Two swivel casters carry the front of an engine stand, and your beam joins them to the leg.

Take the beam's middle as datum. The casters' mounting faces are 95 mm above the floor, and their M12 stems, 25 mm long, point up 186 mm to each side. A steel angle, 154 mm long, lies on top with its underside 145.8 mm above the floor. It has two upright 13 mm holes, 52 mm to each side, for M12 bolts that pass right through the beam. The beam must come off for shipping.

Each caster pushes up with 1.6 kN, and its wheel can swing to 25 mm outside the stem. Someone has to get a spanner onto the stems' nuts. Keep the beam light, as the whole stand goes by parcel. Yearly quantity 3,000, painted.

Between caster and angle there is exactly 50.8 mm, a stock size of square tube. I take it in S355 with a 3 mm wall. With the wheels swung outward, the moment at the bolts is 1.6 kN × 159 mm = 254 N m, about 44 MPa with the holes taken off, so a heavier wall would only add mass.

The tube is 434 mm long. Each caster hole, 13 mm and through the lower wall only, is 31 mm from an open end, so the nut goes on inside the tube and a spanner reaches it from there.

A tightened bolt would squeeze the thin tube flat. The two frame-bolt holes are therefore 13 mm in the top wall and 19.5 mm in the lower one. A spacer tube goes in from below, meets the inside of the top wall and carries the squeeze.

Sawing and drilling in a jig is all it takes.

The model, in CadQuery:

```python
"""Front beam."""

import cadquery as cq

TUBE = 50.8
BEAM_WALL = 3
BEAM_TUBE = (TUBE, TUBE, BEAM_WALL, 5)
THROUGH = 200  # a hole this long passes any section
M12_HOLE = 13
FRONT_L = 434
SADDLE_BOLT_X = 52
SPACER_HOLE = 19.5
CASTER_X = 186


def box_section(length, w, h, wall, r):
    outer = cq.Workplane("XY").box(length, w, h).edges("|X").fillet(r)
    inner = (
        cq.Workplane("XY")
        .box(length, w - 2 * wall, h - 2 * wall)
        .edges("|X")
        .fillet(r - wall)
    )
    return outer.cut(inner)


def cross_holes(d, x, z=0, length=THROUGH):
    """A pair of holes of that length at -x and x, with their middles at z."""
    return (
        cq.Workplane("XY", origin=(0, 0, z))
        .pushPoints([(-x, 0), (x, 0)])
        .circle(d / 2)
        .extrude(length / 2, both=True)
    )


def cross_beam(length, bolt_x):
    return (
        box_section(length, *BEAM_TUBE)
        .cut(cross_holes(M12_HOLE, bolt_x))
        .cut(cross_holes(SPACER_HOLE, bolt_x, -TUBE / 2, TUBE / 2))
    )


result = cross_beam(FRONT_L, SADDLE_BOLT_X).cut(
    cross_holes(M12_HOLE, CASTER_X, -TUBE / 2, TUBE / 2)
)
```
